Fingers and stones must stay out of a robot's wheel belt. This cover closes the drive on one hand of wheel module.

Datum: wheel axle's centre, on the outer face of the flat plate that the cover stands on. Distances are along the belt and below it.

- Wheel pulley at 0: 75 mm over its flanges.
- Motor pulley at 280, inside a fixed bearing bridge of 82 mm diameter that shifts 1.5 mm either way along the belt.
- The tallest parts stand 36.5 off the plate.
- M4 threads in the plate at (70, 0), (215, 0), (100, 56), (180, 56) and (252, 46), for M4 x 45 button-head screws; their heads are 7.6 wide and 2.2 high.
- Rain, spray and knocks; it comes off for belt work.
- 40 a year.

At 40 a year, a deep shell with posts inside suits laser-sintered PA12: no tool, no draft, and the posts grow with the wall.

The outline wraps a 46 mm radius round both centres. With 3 mm walls that leaves 43 mm inside, so the 41 mm bridge still clears by 0.5 mm at the end of its shift. The depth is 40 mm, 37 inside, which leaves 0.5 mm over the tallest parts. Both gaps are tight and want checking on the first print.

Three screws lie below the belt, so two rounded bulges reach out to enclose them; between the bulges the side has a pocket. Five 14 mm posts run from face to plate, so the screws clamp solid nylon instead of bowing the face. Counterbores 8 mm wide and 3 deep sink the heads. The face's edge is rounded 3 mm.

The rim stands dry on the plate, so some rain and spray will seep in. In a shell with no drain, water 5.5 mm deep would reach the wheel pulley's flanges. So two 4 mm holes go through the wall: one at its lowest point, straight below the wheel's axle, and one at (172, 85), where the pocket's upper side would otherwise dam water some 7 mm deep in the upper bulge.

The model, in build123d:

```python
"""Belt case b. When it is fitted, the result's y axis points down."""

import math
from build123d import *

BELT_ANGLE = 55
BELT_CENTRES = 279.9
MOTOR_U, MOTOR_UP = BELT_CENTRES * math.cos(math.radians(BELT_ANGLE)), BELT_CENTRES * math.sin(math.radians(BELT_ANGLE))
CASE_R = 46
CASE_DEPTH = 40
CASE_WALL = 3
CASE_SCREWS = [(70, 0), (215, 0), (100, -56), (180, -56), (252, -46)]  # along and across the belt
CASE_BULGE, CASE_RECESS = [(66, -60), (222, -58)], (114, 166, -68)
DRAIN_D = 4
CASE_DRAIN = (172, -85)  # the upper bulge's drain, along and across the belt, in the middle of the wall


def sin(degrees):
    return math.sin(math.radians(degrees))


def cos(degrees):
    return math.cos(math.radians(degrees))


def outline(points, radius=0):
    """A polygon with its corners rounded; a third number gives a corner a radius of its own."""
    with BuildSketch() as sketch:
        turn = sum(a[0] * b[1] - a[1] * b[0] for a, b in zip(points, [*points[1:], points[0]]))
        Polygon(*[p[:2] for p in (points if turn > 0 else points[::-1])], align=None)
        for p in points:
            if r := p[2] if len(p) > 2 else radius:
                fillet(sketch.vertices().sort_by_distance((p[0], p[1], 0))[0], r)
    return sketch.sketch


def strung(circles):
    """The outline of a string drawn round circles (x, y, radius), which are given anticlockwise."""
    turns = []
    for (x0, y0, r0), (x1, y1, r1) in zip(circles, [*circles[1:], circles[0]]):
        turns.append(math.degrees(math.atan2(y1 - y0, x1 - x0) - math.acos((r0 - r1) / math.hypot(x1 - x0, y1 - y0))))
    rim = lambda c, a: (c[0] + c[2] * cos(a), c[1] + c[2] * sin(a))
    with BuildSketch() as sketch:
        with BuildLine():
            for k, circle in enumerate(circles):
                a, b = turns[k - 1], turns[k]
                ThreePointArc(rim(circle, a), rim(circle, a + (b - a) % 360 / 2), rim(circle, b))
                Line(rim(circle, b), rim(circles[(k + 1) % len(circles)], b))
        make_face()
    return sketch.sketch


def rectangle(x0, x1, y0, y1, radius=0):
    return outline([(x0, y0), (x1, y0), (x1, y1), (x0, y1)], radius)


def discs(d, places):
    with BuildSketch() as sketch:
        with Locations(*places):
            Circle(d / 2)
    return sketch.sketch


def drilled(d, places, depth):
    """Holes that go down the z axis of each place."""
    return [(p if isinstance(p, Location) else Pos(*p)) * Solid.make_cylinder(d / 2, depth, Plane.XY.offset(-depth)) for p in places]


def along_belt(s, n):
    return s * cos(BELT_ANGLE) - n * sin(BELT_ANGLE), s * sin(BELT_ANGLE) + n * cos(BELT_ANGLE)


def case_outline(inset=0):
    bulge = [(*along_belt(*p), 28 - inset) for p in CASE_BULGE]
    return strung([(0, 0, CASE_R - inset), *bulge, (MOTOR_U, MOTOR_UP, CASE_R - inset)])


def make_belt_case_a():
    """Its rim lies on z = 0, its face toward -z."""
    posts, (start, end, floor) = [along_belt(*p) for p in CASE_SCREWS], CASE_RECESS
    recess = lambda wall: Rot(0, 0, BELT_ANGLE) * rectangle(start - wall, end + wall, -120, floor + wall, 6 + wall)
    with BuildPart() as case:
        extrude(case_outline(), -CASE_DEPTH)
        fillet(case.edges().group_by(Axis.Z)[0], 3)
        extrude(case_outline(CASE_WALL) - recess(CASE_WALL), CASE_WALL - CASE_DEPTH, mode=Mode.SUBTRACT)
        extrude(recess(0), 2 * CASE_WALL - CASE_DEPTH, mode=Mode.SUBTRACT)
        extrude(discs(14, posts), 1 - CASE_DEPTH)
        add(drilled(4.5, [(*p, 0) for p in posts], CASE_DEPTH) + drilled(8, [(*p, 3 - CASE_DEPTH) for p in posts], 3), mode=Mode.SUBTRACT)
        drains = [Pos(0, CASE_WALL / 2 - CASE_R, 0), Rot(0, 0, BELT_ANGLE) * Pos(*CASE_DRAIN, 0)]  # below the axle, and above the pocket
        add(drilled(DRAIN_D, [place * Pos(0, -CASE_WALL, -CASE_DEPTH / 2) * Rot(90, 0, 0) for place in drains], 2 * CASE_WALL), mode=Mode.SUBTRACT)
    return case.part


result = mirror(make_belt_case_a(), Plane.XZ)
```
